One end of a generator set's exhaust silencer, and one end of the sound splitters beside it, rest on a ledge on the inside of a 2 mm sheet wall. Take the wall's outside face, its rear edge and the ledge's top as datum: the silencer's foot is 250 mm long, centred 390 mm along, and is held down by M8 bolts at 290 and 490 mm along, on bushes that let it slide as the hot silencer grows 5 mm toward the wall; a sheet liner that carries the splitters ends 950 mm along and has one M8 bolt at 920 mm. All three bolts are 95 mm in, the silencer's end is 150 mm in, 50 mm of wall lining stands on the ledge, and the lining below ends 75 mm under its top. The load is an estimated 500 N, in warm exhaust air, and 150 are needed a year.

A 2 mm wall cannot take a load that stands 93 mm in front of it at a single line, so the ledge is an angle with a leg that spreads the moment. It is laser cut from 4 mm S235, folded and welded to the wall.

The leg reaches 70 mm down, which ends 5 mm above the lower lining. The ledge extends to 140 mm from the wall's outside face. It thus carries the wall lining, the liner and the foot, and stays 10 mm short of the silencer's end, or 5 mm when the silencer is hot. It is 710 mm long, from 240 to 950 mm along, to hold both the silencer's foot and the liner's front end.

If the foot's 250 mm carried the whole load, the root of the ledge would see 500 × 89 / (250 × 4² / 6) = 67 MPa. That leaves a wide margin to the 235 MPa yield for jolts in transport. The three bolt holes are 9 mm.

The part in FreeCAD (millimetres):

```python
"""Far shelf.

x = 0 is the ledge's rear end, 240 mm along from the wall's rear edge; y = 0 is the wall's outside face, and the finished part reaches toward -y.
SILENCER_X, SHELF_X and LINER_BOLT_X count from the generator set's rear end, from which the wall's rear edge is 3310 mm away.
"""

import math

import FreeCAD as App
import Part
from FreeCAD import Vector

WIDTH = 1500
HALF = WIDTH / 2
CLEAR = {4: 4.5, 5: 5.5, 6: 6.6, 8: 9, 10: 11, 12: 13.5, 16: 18}  # clearance hole for each thread
SHEET = 2
SILENCER_X = 3700
SHELF_X = (3550, 4260)
SHELF_DEPTH = 140
SHELF_T = 4
SILENCER_BOLT_X, SILENCER_BOLT_Y = 100, 655
LINER_BOLT_X = 4230
X, Y, Z = Vector(1, 0, 0), Vector(0, 1, 0), Vector(0, 0, 1)


def both(half, middle=0):
    return (middle - half, middle + half)


def grid(us, vs):
    return [(u, v) for u in us for v in vs]


def folded(y, depth, leg, t):
    """The section of folded sheet, with its outer corner at y and z = 0. The inner radius is t."""
    inner, outer = t, 2 * t
    centre = Vector(0, y + outer, -outer)
    middle = Vector(0, -math.sqrt(0.5), math.sqrt(0.5))
    a = Vector(0, y, -leg)
    b = centre - Y * outer
    c = centre + Z * outer
    d = Vector(0, depth, 0)
    e = Vector(0, depth, -t)
    f = centre + Z * inner
    g = centre - Y * inner
    h = Vector(0, y + t, -leg)
    return Part.Face(Part.Wire([
        Part.LineSegment(a, b).toShape(),
        Part.Arc(b, centre + middle * outer, c).toShape(),
        Part.LineSegment(c, d).toShape(),
        Part.LineSegment(d, e).toShape(),
        Part.LineSegment(e, f).toShape(),
        Part.Arc(f, centre + middle * inner, g).toShape(),
        Part.LineSegment(g, h).toShape(),
        Part.LineSegment(h, a).toShape(),
    ]))


SHELF_LEG = 70
SHELF_BOLTS = grid((*both(SILENCER_BOLT_X, SILENCER_X), LINER_BOLT_X), [SILENCER_BOLT_Y])


def make_near_shelf():
    """Carries the silencer and the splitters."""
    section = folded(SHEET, SHELF_DEPTH, SHELF_LEG, SHELF_T)
    part = section.extrude(X * (SHELF_X[1] - SHELF_X[0]))
    holes = [
        Part.makeCylinder(CLEAR[8] / 2, SHELF_T + 2, Vector(x - SHELF_X[0], HALF - y, -SHELF_T - 1))
        for x, y in SHELF_BOLTS
    ]
    return part.cut(holes)


piece = make_near_shelf()

result = piece.mirror(Vector(0, 0, 0), Y)
Part.show(result)
```
